- Closes the front bearing of a servo motor and backs the wave washer that preloads it.
- Datum: the motor's mounting face; forward is towards the shaft's tip.
- Seat: a flat floor 0.8 mm behind the datum, in a recess of 47 mm bore, with three M2 threads on a 42 mm circle, 120° apart.
- Bearing: 35 mm outside, front face 0.4 mm behind the datum.
- Wave washer: 34.6 x 29 mm, gives 110 N when pressed to 1.6 mm.
- Shaft: 15 mm, turning at up to 4500 r/min.
- Room: nothing may pass the pilot's end, 3 mm ahead of the datum.
- Some dust; no liquid at this end.
- 50,000 a year.

The washer needs 1.6 mm ahead of a bearing that already stands 0.4 mm proud of the seat. A flat disc can't give that, so the cover has a cup. DC01 sheet of 0.8 mm is blanked, drawn, pierced and blackened.

The cup is 37 mm across and 2 mm high, which puts its inner face 1.2 mm ahead of the datum, exactly the washer's working height from the bearing. Its inside is 35.4 mm, so it clears the outer ring and keeps the washer centred. With the low 30 mm step in the middle the cover ends at 2.6 mm, 0.4 mm short of the pilot's end.

The hole of 15.8 mm leaves 0.4 mm round the shaft: narrow enough against coarse dust, with no lip to drag. The 46.4 mm rim drops into the recess with 0.3 mm all round, and each screw takes about 37 N.

CAD program (OpenSCAD, mm):

```openscad
// Bearing cover. Pressed cap that holds the wave washer against the front bearing's outer ring. Origin on the mounting face.

$fn = 96;
eps = 0.01;

M2_CLEAR = 2.4;
CAP_T = 0.8;
CAP_D = 46.4;
CAP_HOLE = 15.8;
CAP_CUP_D = 37;
CAP_CUP_DEEP = 2;
CAP_STEP_D = 30;
CAP_STEP = 0.6;
CAP_BEND_R = 0.5;
CAP_CIRCLE = 42;
CAP_ANGLES = [90, 210, 330];
BEND_FACET = 7.5; // degrees of a bend per facet

function slope(angle) = tan(angle);
function xy(corner) = [corner[0], corner[1]];
function unit(v) = v / norm(v);
function reversed(list) = [for (i = [len(list) - 1 : -1 : 0]) list[i]];

// The arc of radius r that rounds corner p between its neighbours a and b.
function bend(a, p, b, r) =
    let (
        u = unit(a - p),
        v = unit(b - p),
        angle = acos(u * v),
        turn = 180 - angle,
        centre = p + unit(u + v) * r / sin(angle / 2),
        from = p + u * r / tan(angle / 2) - centre,
        to = p + v * r / tan(angle / 2) - centre,
        steps = ceil(turn / BEND_FACET)
    )
    [for (i = [0 : steps])
        centre + (from * sin(turn * (1 - i / steps)) + to * sin(turn * i / steps)) / sin(turn)];

// An outline through corners [x, y]; a third number rounds that corner.
module outline(corners) {
    n = len(corners);
    polygon([
        for (i = [0 : n - 1])
            let (c = corners[i])
            each len(c) == 3
                ? bend(xy(corners[(i + n - 1) % n]), xy(c), xy(corners[(i + 1) % n]), c[2])
                : [c]
    ]);
}

// The bearing cover's outer (0) or inner (1) face from the centre hole to the rim: a low step, the cup, the flange.
function cap_face(side) =
    let (
        t = side * CAP_T,
        top = -CAP_CUP_DEEP,
        tight = CAP_BEND_R + (1 - side) * CAP_T,
        wide = CAP_BEND_R + t,
        step = CAP_STEP_D / 2 - t * slope(45 / 2)
    )
    [
        [CAP_HOLE / 2, top - CAP_STEP + t],
        [step - CAP_STEP, top - CAP_STEP + t, tight],
        [step, top + t, wide],
        [CAP_CUP_D / 2 - t, top + t, tight],
        [CAP_CUP_D / 2 - t, t, wide],
        [CAP_D / 2, t]
    ];

module cover() {
    difference() {
        rotate_extrude()
            outline(concat(cap_face(0), reversed(cap_face(1))));
        for (a = CAP_ANGLES)
            rotate([0, 0, a])
                translate([CAP_CIRCLE / 2, 0, -eps])
                    cylinder(d = M2_CLEAR, h = CAP_T + 2 * eps);
    }
}

cover();
```
